A finger drive in a prosthetic hand needs a sacrificial key. It ties a gear sector, 4.3 mm wide, to two ears that stand from 2.2 to 4.3 mm on each side of the sector's middle. All three have a 2 mm reamed hole, 3.9 mm from the joint's axis. The key must carry 1 N m at every grip without working loose, yet part below 3.5 N m, before the teeth bend. It's pressed in from one side, flush with the ears, and its stubs have to be punched out afterwards in a small workshop. Five go into each hand, so 200 a year plus spares. Four are in the fingers and one is in the drive that swings the thumb. There the same sector sits in a 4.4 mm slot through a keel 20 mm wide, and the key lies in the middle, 5.7 mm below either face.

Breaking torque depends on one diameter and a steady material, so I turn the pin from half-hard C360 brass and put a neck at each gap between sector and ear. The necks are 1.5 mm: 2 x 1.77 mm2 x 230 MPa is 813 N, or 3.2 N m at 3.9 mm. At 1 N m they carry 73 MPa of mean shear.

Repeated grips would start cracks in square corners, so each neck has 0.5 mm radii and only a 0.1 mm flat, enough to gauge.

Play would let the pin bend at its necks, so every land is a press fit. The two that go in first are pushed through a neck and are only 0.01 mm over size; the last is 0.02 over and holds the pin. The pin is 8.6 mm long, with a chamfer at its leading end.

CAD program (build123d, mm):

```python
"""Shear pin. Keys a sector, and parts at 2.7 to 3.2 N m, about half of what bends the teeth.
A shouldered punch sets it flush with a finger's ears, or in the middle of the thumb's keel. The stubs are punched out from the chamfered end.
z runs along the pin from the end that goes in last; the sector's middle is at z = 4.3."""

import math
from build123d import *

SECTOR_W = 4.3
PRESS = 0.02
EAR_IN = 2.2
EAR_OUT = 4.3
PIN_D = 2
SHEAR_PIN_L = 2 * EAR_OUT
PIN_NECK_D, PIN_NECK_W, PIN_NECK_R = 1.5, 1.1, 0.5  # the two radiused necks at which a sector's pin parts
LIGHT_PRESS = 0.01  # on the lands of that pin which are pushed in through a neck
CUT = Mode.SUBTRACT


def closed(corners):
    """A face through corners that are a point, or an arc as three points."""
    edges = []
    for here, after in zip(corners, corners[1:] + corners[:1]):
        if len(here) == 3:
            edges.append(Edge.make_three_point_arc(*here))
        if (Vector(here[-1]) - Vector(after[0])).length > 1e-6:
            edges.append(Edge.make_line(here[-1], after[0]))
    return Face(Wire(edges))


def outline(*points):
    """A polygon; a third number rounds that corner."""
    corners = []
    for k, p in enumerate(points):
        at = Vector(p[:2])
        if len(p) == 2 or not p[2]:
            corners.append([at])
            continue
        u, v = ((Vector(q[:2]) - at).normalized() for q in (points[k - 1], points[(k + 1) % len(points)]))
        half = math.acos(u.dot(v)) / 2
        corners.append([at + u * (p[2] / math.tan(half)), at + (u + v).normalized() * (p[2] / math.sin(half) - p[2]), at + v * (p[2] / math.tan(half))])
    return closed(corners)


def turned(*profile):
    """A body of revolution about z through (diameter, z)."""
    revolve(Plane.XZ * outline(*[(d / 2, z) for d, z in profile]), Axis.Z)


def pin_lands(d, necks, end):
    """The land that goes in last holds the pin. The two ahead of it are a light, greased press, which the necks bear."""
    return [(d + PRESS, 0), (d + PRESS, necks[0] - PIN_NECK_R / 2), (d + LIGHT_PRESS, necks[0] + PIN_NECK_R / 2), (d + LIGHT_PRESS, end)]


def pin_necks(d, necks):
    for z in necks:
        low, high = z - PIN_NECK_W / 2, z + PIN_NECK_W / 2
        revolve(Plane.XZ * outline((PIN_NECK_D / 2, low, PIN_NECK_R), (d, low), (d, high), (PIN_NECK_D / 2, high, PIN_NECK_R)), Axis.Z, mode=CUT)


SHEAR_NECKS = [SHEAR_PIN_L / 2 + side * (SECTOR_W / 2 + EAR_IN) / 2 for side in (-1, 1)]  # between the sector and each ear
SHEAR_PIN = [*pin_lands(PIN_D, SHEAR_NECKS, SHEAR_PIN_L - 0.3), (PIN_D - 0.4, SHEAR_PIN_L)]

with BuildPart() as p:
    turned((0, 0), *SHEAR_PIN, (0, SHEAR_PIN_L))
    pin_necks(PIN_D, SHEAR_NECKS)

result = p.part
```
